- Holds the rear bearings of a motor spindle and closes the motor's rear end.
- Datum: the rear end face of the aluminium core, measured rearward; minus is inside the core.
- Core: bore Ø51.94; M3 threads on radius 28.5 at 0°, 90°, 180° and 270°, for long screws from behind.
- Outer tube: bore 62, with a step to 61 that must find a stop at +3.
- Air ducts between Ø55 and Ø62 stay open, except at the screws.
- Bearings: two 10 x 26 x 8, from -15 to +1. Their outer rings must slide. A wave spring and washer, Ø25.8 at most, fill -18 to -15 and push rearward with 40 N.
- Winding: ends at -22.5, Ø47 outside, 28 inside.
- Three leads, a bundle of Ø4, leave at 45° on radius 22.5. An earth terminal with an M3 screw sits at 125° on the same radius.
- Fan, Ø37, from +4.
- Side load 30 N. Dusty air. 3,000 a year.

The bearings must slide with little play, warm or cold. C45 expands like bearing steel, so the seat of 26.02 keeps its 0.02; in aluminium the play would grow by about 0.015 over 50 K. Zinc plating, masked at the ground seats, guards it from rust.

The bore runs in from the rear and ends at a 2 mm lip of 21 bore, on which the spring rests. A Ø52 plug presses into the core with 0.06 interference. Plug and bearing bore are ground in one holding, which keeps the bearings in line with the core. Further in, the body narrows to Ø33 and ends 2.5 short of the winding.

A flange of Ø55 carries four lugs, 8 wide, 3 thick and out to Ø61.9. They sit on the core's end, take the screws in 3.4 holes and stop the tube's step, while air passes between them.

The lead hole is Ø5, leaving 0.5 round the bundle for sealant. The earth thread is blind, so it opens no path for dust.

The part in CadQuery (millimetres):

```python
"""Rear housing.

z points rearward from the housing's inner end, so the core's rear end face, the brief's datum, is at z = 20.
"""

import math

import cadquery as cq

SLIP_FIT = 0.02
LEAD_IN = 0.5
SCREW_D, SCREW_CORE, SCREW_HOLE = 3, 2.5, 3.4
SCREW_N, SCREW_R = 4, 28.5
EARTH_TAP_DEEP = 6
TAP_ROOM = 2
REAR_OD = 26
LUG_D = 61.9
LUG_W = 8
LUG_FILLET = 1.6
STATOR_D = 52
REAR_L, REAR_BOSS_D, REAR_BOSS_L, REAR_LUG_T = 23, 33, 11, 3
REAR_LIP_D, REAR_LIP_T = 21, 2
LEAD_HOLE_D, LEAD_R, LEAD_ANGLE = 5, 22.5, 45
EARTH_R, EARTH_ANGLE = 22.5, 125
DUCT_FLOOR_D = 55


def lug_flange(d, z, t):
    """The flange: the cooling air passes between its lugs."""
    plane = cq.Workplane("XY", origin=(0, 0, z))
    lugs = plane.polarArray(SCREW_R, 0, 360, SCREW_N).rect(LUG_W, LUG_W).extrude(t)
    return (
        plane.circle(d / 2)
        .extrude(t)
        .union(lugs)
        .edges("|Z")
        .filter(lambda e: abs(math.hypot(e.Center().x, e.Center().y) - d / 2) < 1e-3)
        .fillet(LUG_FILLET)
        .intersect(plane.circle(LUG_D / 2).extrude(t))
        .copyWorkplane(plane)
        .polarArray(SCREW_R, 0, 360, SCREW_N)
        .circle(SCREW_HOLE / 2)
        .cutBlind(t)
    )


top = cq.Workplane("XY", origin=(0, 0, REAR_L))

boss = cq.Workplane("XY").circle(REAR_BOSS_D / 2).extrude(REAR_BOSS_L).faces("<Z").edges().chamfer(LEAD_IN)

# pressed into the stator's bore of the core
spigot = top.circle(STATOR_D / 2).extrude(REAR_BOSS_L - REAR_L).faces("<Z").edges().chamfer(LEAD_IN)

housing = lug_flange(DUCT_FLOOR_D, REAR_L - REAR_LUG_T, REAR_LUG_T).union(spigot).union(boss)

# 7000 seat: the outer rings slide
housing = (
    housing.copyWorkplane(top)
    .circle(REAR_LIP_D / 2)
    .cutBlind(-REAR_L)
    .copyWorkplane(top)
    .circle((REAR_OD + SLIP_FIT) / 2)
    .cutBlind(REAR_LIP_T - REAR_L)
    .faces(">Z")
    .edges("%CIRCLE")
    .filter(lambda e: abs(2 * e.radius() - REAR_OD - SLIP_FIT) < 1e-3)
    .chamfer(LEAD_IN)
)

housing = (
    housing.copyWorkplane(top)
    .polarArray(LEAD_R, LEAD_ANGLE, 360, 1)
    .circle(LEAD_HOLE_D / 2)
    .cutBlind(REAR_BOSS_L - REAR_L)
    .copyWorkplane(top)
    .polarArray(EARTH_R, EARTH_ANGLE, 360, 1)
    .circle(SCREW_D / 2)
    .cutBlind(-EARTH_TAP_DEEP)
    .copyWorkplane(top)
    .polarArray(EARTH_R, EARTH_ANGLE, 360, 1)
    .circle(SCREW_CORE / 2)
    .cutBlind(-EARTH_TAP_DEEP - TAP_ROOM)
)

result = housing
```
